The camera carrier of a small gimbal hangs on one side of its pitch motor, on this shaft alone. Distances run along the axis from the motor's mounting face, positive into the motor. Two bearings, 3 mm in bore and 3 mm wide, start at -0.8 and 17.1 mm. The rotor's cap fills 21.0 to 26.4 mm and clamps with an M2.5 set screw at 24.0 mm.

The carrier's hub, reamed to 3.02 mm, lies from -2.6 to -16.5 mm with its M2.5 set screw at -8.5 mm, 94° round from the cap's. The camera's end is just past the hub. The shaft must be held endwise between the outer bearing and the cap, where a 0.3 mm washer lies against the bearing. A hard landing puts 26 N across the axis at -41 mm. It works outdoors. We make 1,200 gimbals a year, with one in each.

Bending settles the material. The load acts 41.7 mm from the middle of the inner bearing, so 26 × 41.7 = 1,084 N·mm. A 3 mm round has a section modulus of 2.65 mm³, which makes 409 MPa. Hardened 420 stainless carries that and resists rust. The shaft is turned, hardened and ground.

It is 39.4 mm long: it reaches 10.4 mm into the hub, stops 3.5 mm short of the hub's far end, and is flush with the cap's outer face at the other end. A groove 2.3 mm in diameter and 0.65 mm wide takes an E-clip against the washer. It would be the weakest section, so it lies beyond the outer bearing, where the landing load causes no bending.

Two flats, 0.3 mm deep and 3.4 mm long, receive the set screws. Both ends are chamfered 0.3 mm, one to enter the bearings and the hub, the other to enter the cap.

The part in build123d (millimetres):

```python
"""Pitch shaft."""

import math
from build123d import *

EDGE = 0.3  # edge breaks and lead-ins
MOTOR_H = 26.4
CAP_H = 5.4
CAP_SCREW_Z = 3
SHAFT_D = 3
FLAT_DEPTH, FLAT_LENGTH = 0.3, 3.4  # for the set screws of hub and cap
PITCH_SHAFT = dict(out=13, flat=8.5, turn=-94)
CLIP = (2.3, 6)  # DIN 6799: groove, outside
CLIP_T = 0.6
CLIP_GROOVE_W = 0.65
CAP_Z = MOTOR_H - CAP_H
CLIP_Z = CAP_Z - CLIP_T  # the groove lies beyond the outer bearing, where the shaft is not bent
ON_Z = (Align.CENTER, Align.CENTER, Align.MIN)


def rims(part, d, *heights):
    """The circular edges of diameter d about the z axis, at the given heights."""
    circles = part.edges().filter_by(GeomType.CIRCLE)
    return [e for e in circles if abs(2 * e.radius - d) < 1e-3 and math.hypot(e.arc_center.X, e.arc_center.Y) < 1e-3 and any(abs(e.arc_center.Z - z) < 1e-3 for z in heights)]


def motor_shaft(out, flat, turn):
    """Heights as in the motor; the hub's flat looks toward +x."""
    d = SHAFT_D
    with BuildPart() as shaft:
        with Locations((0, 0, -out)):
            Cylinder(d / 2, out + MOTOR_H, align=ON_Z)
        chamfer(rims(shaft, d, -out, MOTOR_H), EDGE)
        with BuildSketch(Plane.XY.offset(CLIP_Z + CLIP_T)):
            Circle(d)
            Circle(CLIP[0] / 2, mode=Mode.SUBTRACT)
        extrude(amount=-CLIP_GROOVE_W, mode=Mode.SUBTRACT)
        with Locations(*[Rot(0, 0, angle) * Pos(d / 2 - FLAT_DEPTH, 0, z) for angle, z in ((0, -flat), (turn, CAP_Z + CAP_SCREW_Z))]):
            Box(d, d, FLAT_LENGTH, align=(Align.MIN, Align.CENTER, Align.CENTER), mode=Mode.SUBTRACT)
    return shaft.part


result = motor_shaft(**PITCH_SHAFT)
```
